The lower housing of a serving robot encloses its chassis and takes knocks from shoes and chair legs, about 200 N, and splashes from mopping; 3,000 are needed a year. From the floor point midway between the drive wheels, front toward −y, it surrounds a floor plate 517 × 463 mm at z 33 and tyres that reach x ±215, rests on M4 threads at x ±90, y ±196, z 88.5, and ends at z 134 in front, 24 mm under the upper housing, which it meets at z 217 over the flanks from y −146 to −45, and at 145 from y 11 back. A 56 mm lidar turret rises at x 0, y −205 and needs a free view from z 134 to 158 under a separate roof, a lamp board with holes at x 0 and ±70, y 223 lies at z 145, and a button, a switch and a charge socket 27 mm apart are reached from behind at z 108.

A closed ring with shelves, bosses and a curved face suits injection moulding at 3,000 a year. PC-ABS V0 takes knocks and resists flame beside the electronics. Paint gives the colour.

The wall is 3.6 mm thick, because the flanks have no ribs; the 200 N knock remains to be tested. The walls have 1° of draft and leave the mould upward. A bevel 6 mm deep runs round the outside. Only the window for the controls, 88 × 32 mm, needs a slide.

In front, a shelf at z 134 forms the floor of the lidar's slot, with a 59 mm hole for the turret. Behind it a wall rises to a ledge at z 158, with four bosses for the roof. A rear shelf at z 145 carries three bosses for the lamp board.

Four hollow posts reach down to the chassis threads. Their screws are sunk inside and can't be seen from above once the upper parts are on.

CAD program (CadQuery, mm):

```python
"""Skirt."""

import math
import cadquery as cq

DRAFT = math.tan(math.radians(1))
FINE_DRAFT = math.tan(math.radians(0.6))
BASE_WALL, SKIRT_WALL = 3, 3.6
WALL = 2.5
BOSS_D, PILOT_D = 7.5, 2.8  # for 3.5 mm thread-forming screws
SMALL_BOSS_D, SMALL_PILOT_D = 6, 2.3  # for 2.9 mm thread-forming screws
WELL_D = 9  # room for a screw's head
CLEAR = {3: 3.4, 3.5: 4, 4: 4.5, 5: 5.5, 6: 6.6}  # ISO 273 clearance holes
BASE_L, BASE_W = 526, 472
BOW_R, BASE_CORNER_R = 560, 92
HEM_Z, SLOT_Z, ROOF_Z, BAND_Z, DECK_Z = 28, 134, 158, 145, 236
BEVEL_IN, BEVEL_W = 6, 26
BEVEL_LINE = [(-205, 102, 16), (-143, 211, 48), (-46, 211, 42), (10, 140, 22)]  # its upper edge: way round from the side's middle, height
FLANK_TOE, FLANK_BROW, FLANK_HEEL = (-188, SLOT_Z), (-146, 217, 50), (-45, 217)
BAND_EDGE = [(11, BAND_Z, 20), (-53, 227, 8)]
SLOT_BACK_Y, SLOT_SWEEP = -140, 0.215  # the slot's back wall at the middle, and its run forward to each side
SHELF_Y = 184
ROOF_BACK_Y = -119  # the rear edge of the roof and its ledge
SKIRT_SCREWS = [(x, y) for x in (-90, 90) for y in (-196, 196)]
ROOF_SCREWS = [(x, round(SLOT_BACK_Y + 26 - SLOT_SWEEP * abs(x))) for x in (-140, -50, 50, 140)]
PORT_W, PORT_H, PORT_Z = 88, 32, 108
LIGHT_BOARD_Y = 227
LIGHT_HOLES = [(-70, -4), (0, -4), (70, -4)]
PLATE_T = 2.5
BRIDGE_Z = 86
LIDAR_Y = -205
LIDAR_D = 56
PORT_Y = 245
FAR = 300
CORNER_X = BASE_W / 2 - BASE_CORNER_R
CORNER_TURN = math.acos(CORNER_X / (BOW_R - BASE_CORNER_R))
CORNER_Y = BASE_L / 2 - BOW_R + (BOW_R - BASE_CORNER_R) * math.sin(CORNER_TURN)
HALF_ROUND = CORNER_Y + BASE_CORNER_R * CORNER_TURN + BOW_R * (math.pi / 2 - CORNER_TURN)
BRIDGE_TOP = BRIDGE_Z + PLATE_T


def outline(corners):
    """A sketch through corners (u, v) or (u, v, radius)."""
    points = [corner[:2] for corner in corners]
    sketch = cq.Sketch().polygon(points + points[:1])
    for u, v, radius in (corner for corner in corners if len(corner) > 2):
        sketch = sketch.reset().vertices(cq.selectors.NearestToPointSelector((u, v, 0))).fillet(radius)
    return sketch.reset()


def inset(corners, by):
    """The corners of the same outline, moved inward."""
    points = [cq.Vector(*corner[:2]) for corner in corners]
    sense = math.copysign(1, sum(a.cross(b).z for a, b in zip(points, points[1:] + points[:1])))
    moved = []
    for k, corner in enumerate(corners):
        before = (points[k] - points[k - 1]).normalized()
        after = (points[(k + 1) % len(points)] - points[k]).normalized()
        point = points[k] + cq.Vector(-before.y - after.y, before.x + after.x) * (sense * by / (1 + before.dot(after)))
        moved.append((point.x, point.y, *(radius - by * math.copysign(1, sense * before.cross(after).z) for radius in corner[2:])))
    return moved


def cones(points, d, start, end, slope=FINE_DRAFT):
    """Bosses or cored holes, d across at start and wider toward end."""
    length = abs(end - start)
    cone = cq.Solid.makeCone(d / 2, d / 2 + slope * length, length, cq.Vector(0, 0, 0), cq.Vector(0, 0, end - start))
    return cq.Workplane(origin=(0, 0, start)).pushPoints(points).eachpoint(lambda loc: cone.moved(loc), True)


def screw_bosses(body, points, tip, root, floor, d=BOSS_D, pilot=PILOT_D):
    return body.union(cones(points, d, tip, root)).cut(cones(points, pilot + 0.1, tip, floor, -FINE_DRAFT))


def screw_wells(body, points, seat, root, mouth, hole, d=WELL_D):
    """Hollow posts that stand on seat, with the screw's head sunk inside."""
    floor = seat + WALL
    return (
        body.union(cones(points, d + 4, seat, root, DRAFT))
        .cut(cones(points, d, floor, mouth, DRAFT))
        .cut(cq.Workplane(origin=(0, 0, seat)).pushPoints(points).circle(hole / 2).extrude(floor - seat))
    )


def base_plan(inward, z=HEM_Z):
    inward += (z - HEM_Z) * DRAFT
    x, nose, bow = BASE_W / 2 - inward, BASE_L / 2 - inward, BOW_R - inward
    y = nose - bow + math.sqrt(bow**2 - x**2)
    plan = (
        cq.Workplane(origin=(0, 0, z))
        .moveTo(-x, -y)
        .threePointArc((0, -nose), (x, -y))
        .lineTo(x, y)
        .threePointArc((0, nose), (-x, y))
        .close()
        .val()
    )
    return plan.fillet2D(BASE_CORNER_R - inward, plan.Vertices())


def drum(inward, low, high):
    return cq.Workplane(obj=cq.Solid.makeLoft([base_plan(inward, z) for z in (low, high)], True))


def round_the_base(way, z, inward):
    """The point of the base's left half that lies a way round from the side's middle, measured along the hem."""
    inward += (z - HEM_Z) * DRAFT
    past = max(abs(way) - CORNER_Y, 0)
    if past <= BASE_CORNER_R * CORNER_TURN:
        turn, radius, centre = past / BASE_CORNER_R, BASE_CORNER_R - inward, (CORNER_X, min(abs(way), CORNER_Y))
    else:
        turn, radius, centre = CORNER_TURN + (past - BASE_CORNER_R * CORNER_TURN) / BOW_R, BOW_R - inward, (0, BASE_L / 2 - BOW_R)
    return cq.Vector(centre[0] + radius * math.cos(turn), math.copysign(centre[1] + radius * math.sin(turn), way), z)


def bevel_ring(drop, inward, level=None):
    """A line all round the base, at a drop under the bevel's upper edge, or level."""
    ends = [(HALF_ROUND + drop, BEVEL_LINE[-1][1]), (HALF_ROUND + drop, -50), (-HALF_ROUND - drop, -50), (-HALF_ROUND - drop, BEVEL_LINE[0][1])]
    edges = [edge for edge in outline(inset(BEVEL_LINE + ends, drop)).edges().vals() if edge.BoundingBox().ymin > 0]
    edges.sort(key=lambda edge: edge.Center().x)
    runs = []
    for k, edge in enumerate(edges):
        count = 24 if k in (0, len(edges) - 1) else 6
        spots = sorted((edge.positionAt(i / count) for i in range(count + 1)), key=lambda spot: spot.x)
        runs.append([round_the_base(spot.x, spot.y if level is None else level, inward) for spot in spots])
    back = [[cq.Vector(-p.x, p.y, p.z) for p in reversed(run)] for run in reversed(runs)]
    return cq.Wire.assembleEdges(
        [cq.Edge.makeSpline(run) for run in (back[-1] + runs[0][1:], *runs[1:-1], runs[-1] + back[0][1:], *back[1:-1])]
    )


def skirt_body(depth):
    """All that lies deeper than depth under the skirt's face."""
    run, outer, inner = BEVEL_W / BEVEL_IN, depth - 1, depth + BEVEL_IN + 1
    rings = [
        bevel_ring(BEVEL_W + run, outer, 0),
        bevel_ring(BEVEL_W + run, outer),
        bevel_ring(-run, inner),
        bevel_ring(-run, inner, DECK_Z - 2),
    ]
    return (
        cq.Workplane(obj=cq.Solid.makeLoft(rings, True))
        .union(drum(depth + BEVEL_IN, 5, DECK_Z))
        .intersect(drum(depth, HEM_Z - depth, DECK_Z - 5))
    )


def skirt_edge():
    """The side view of all that lies under the skirt's upper edge."""
    return [(-FAR, 0), (FAR, 0), (FAR, BAND_Z), BAND_EDGE[0], FLANK_HEEL, FLANK_BROW, FLANK_TOE, (-FAR, SLOT_Z)]


def swept_back(corners, reach):
    """A side view, drawn out along the lidar slot's back wall."""
    views = [
        cq.Wire.makePolygon([cq.Vector(x, SLOT_BACK_Y - SLOT_SWEEP * abs(x) + y, z) for y, z in corners], close=True)
        for x in (-reach, 0, reach)
    ]
    return cq.Workplane(obj=cq.Solid.makeLoft(views, True))


def skirt_shelves():
    shelves = swept_back([(-140, SLOT_Z - BASE_WALL), (2, SLOT_Z - BASE_WALL), (15.5, ROOF_Z), (12, ROOF_Z), (0, SLOT_Z), (-140, SLOT_Z)], BASE_W / 2)
    ledge = swept_back([(12, ROOF_Z - BASE_WALL), (34, ROOF_Z - BASE_WALL), (34, ROOF_Z), (13, ROOF_Z)], 160)  # ledge for the roof
    beyond = (
        cq.Workplane(cq.Plane((0, ROOF_BACK_Y, ROOF_Z), (1, 0, 0), (0, 1, -DRAFT)))
        .rect(4 * FAR, 4 * FAR)
        .extrude(FAR)
    )
    front = cq.Workplane(origin=(0, SHELF_Y, BAND_Z - BASE_WALL)).box(2 * FAR, FAR - SHELF_Y, BASE_WALL, centered=(True, False, False))
    return shelves.union(ledge).cut(beyond).union(front).intersect(drum(BEVEL_IN + BASE_WALL / 2, HEM_Z, DECK_Z))


def port_window():
    depth = BASE_L / 2 + 2 - PORT_Y
    by = DRAFT * depth
    mouth = cq.Sketch().rect(PORT_W, PORT_H).vertices().fillet(6).reset()
    throat = cq.Sketch().rect(PORT_W - 2 * by, PORT_H - 2 * by).vertices().fillet(6 - by).reset()
    return (
        cq.Workplane("XZ", origin=(0, BASE_L / 2 + 2, PORT_Z))
        .placeSketch(mouth, throat.moved(cq.Location(cq.Vector(0, 0, depth))))
        .loft(ruled=True)
    )


def make_skirt():
    light_screws = [(x, LIGHT_BOARD_Y + y) for x, y in LIGHT_HOLES]
    skirt = (
        skirt_body(0)
        .cut(skirt_body(SKIRT_WALL))
        .intersect(cq.Workplane("YZ", origin=(-FAR, 0, 0)).placeSketch(outline(skirt_edge())).extrude(2 * FAR))
        .union(skirt_shelves())
    )
    skirt = screw_wells(skirt, [p for p in SKIRT_SCREWS if p[1] < 0], BRIDGE_TOP, SLOT_Z - 1, SLOT_Z + 1, CLEAR[4])
    skirt = screw_wells(skirt, [p for p in SKIRT_SCREWS if p[1] > 0], BRIDGE_TOP, BAND_Z - 1, BAND_Z + 1, CLEAR[4])
    skirt = screw_bosses(skirt, ROOF_SCREWS, ROOF_Z - 11, ROOF_Z - 1, ROOF_Z)
    skirt = screw_bosses(skirt, light_screws, BAND_Z - 8, BAND_Z - 1, BAND_Z, SMALL_BOSS_D, SMALL_PILOT_D)
    lidar_hole = cq.Workplane(origin=(0, LIDAR_Y, SLOT_Z - BASE_WALL)).circle((LIDAR_D + 3) / 2).extrude(BASE_WALL)
    return skirt.cut(lidar_hole).cut(port_window())


result = make_skirt()
```
